This coil delivers the 12 V output of a mains transformer, 2 A rms in the wire, and must be double insulated from everything else there. It is wound over mains coils that already stand 0.88 mm proud of a tube 11.5 x 6.2 mm, between flanges 12.8 mm apart. Another 1.07 mm is free beside it before the core, but there is more room on the board side. The mains coil has 64 turns and should see about 100 V when the output works at 12.5 V. The core counts as live and, with its tape, ends 10.1 mm from the coil's centre; bare output copper must keep 6 mm from it. The board's two 1 mm holes are 17.5 mm from the centre, at ±2.5 mm across, and the tube's axis is 7 mm above the board. Make 100,000 a year.

Triple-insulated wire carries its own double insulation, so the coil can lie on the mains windings without wide margins. Eight turns give the 8:1 ratio. The copper is 0.65 mm, about 6 A/mm² at 2 A, and 0.85 mm over its film, so a single layer fits the 1.07 mm beside the core.

A single layer finishes at the wrong end. Its return run therefore crosses on the board side, where the extra thickness stays out of the core's window.

Both ends fly straight out below the core and turn down into the board. They are stripped only from 0.5 mm above it, which keeps the bare copper 17.5 - 0.3 - 10.1 = 7.1 mm from the core.

CAD program (build123d, mm):

```python
"""Secondary winding. Triple-insulated wire: its two ends fly straight to the board, and are stripped only there, 7 mm from the core."""

from build123d import *

PLAY = 0.1
LEAD_L = 2.2
CORE_UP = 7
WINDOW_DEEP = 7.7
CENTRE_W = 8.9
CENTRE_T = 3.6
FORMER_T = 1.2
FORMER_PLAY = 0.1
TUBE_R = 1.6
PIN_PITCH = 5
PRIMARY_ROW, SUPPORT_ROW, SECONDARY_ROW, STRIPPED = -9.5, 8.5, 17.5, 0.5
PINS = [(k * PIN_PITCH, PRIMARY_ROW) for k in (-1.5, -0.5, 0.5, 1.5)] + [(k * PIN_PITCH, SUPPORT_ROW) for k in (-1.5, 1.5)]
LEADS = [(k * PIN_PITCH, SECONDARY_ROW) for k in (0.5, -0.5)]
LAYERS = {"primary": 0.55, "layer": 0.05, "bias": 0.23, "barrier": 0.05, "secondary": 0.85, "wrap": 0.05}  # builds from the tube outward
WINDINGS = {"primary": (64, 0.25, (PINS[3], PINS[2])), "bias": (10, 0.2, (PINS[0], PINS[1])), "secondary": (8, 0.65, LEADS)}
TUBE_W, TUBE_T = (size + 2 * (FORMER_PLAY + FORMER_T) for size in (CENTRE_W, CENTRE_T))
COIL_L = 2 * (WINDOW_DEEP - FORMER_PLAY - FORMER_T)
LOW = (Align.CENTER, Align.CENTER, Align.MIN)


def round_tube(build):
    """The section of the bobbin's tube with so much wound on it."""
    return RectangleRounded(TUBE_W + 2 * build, TUBE_T + 2 * build, TUBE_R + build, mode=Mode.PRIVATE)


COIL_PLANE = Plane.XZ.shift_origin((0, 0, CORE_UP))


def wire(points, d):
    """A round lead bent along the points."""
    with BuildPart(mode=Mode.PRIVATE) as lead:
        with BuildLine() as path:
            FilletPolyline(*points, radius=0.7 * d)
        with BuildSketch(Plane(points[0], z_dir=Vector(points[1]) - Vector(points[0]))):
            Circle(d / 2)
        sweep(path=path.wire())
    return lead.part


def under(name):
    return sum(list(LAYERS.values())[:list(LAYERS).index(name)])


RETURN_Z = -TUBE_T / 2 - under("wrap") - LAYERS["secondary"] / 2


def wound(build):
    """The coil's section; from the secondary outward it bulges over that winding's return run, which lies under the coil, clear of the core's window."""
    with BuildSketch(mode=Mode.PRIVATE) as section:
        add(round_tube(build))
        if build > under("secondary"):
            with Locations((LEADS[1][0], RETURN_Z + LAYERS["secondary"] / 2)):
                wide = LAYERS["secondary"] + 2 * (build - under("wrap")) + PLAY
                SlotOverall(wide + LAYERS["secondary"], wide, rotation=90)
    return section.sketch


def layer(name):
    """One winding or tape on the bobbin."""
    # The turns are drawn as the room that they fill
    with BuildPart(mode=Mode.PRIVATE) as coil:
        with BuildSketch(COIL_PLANE):
            add(wound(under(name) + LAYERS[name]))
            add(wound(under(name)), mode=Mode.SUBTRACT)
        extrude(amount=COIL_L / 2, both=True)
    return coil.part


d, od = WINDINGS["secondary"][1], LAYERS["secondary"]
with BuildPart() as coil:
    add(layer("secondary"))
    for (x, y), z in zip(LEADS, (CORE_UP + RETURN_Z + od, CORE_UP + RETURN_Z)):
        add(wire([(x, COIL_L / 2, z), (x, y, z), (x, y, STRIPPED)], od - PLAY / 2))
        with Locations((x, y, -LEAD_L)):
            Cylinder(d / 2, LEAD_L + STRIPPED, align=LOW)

result = coil.part
```
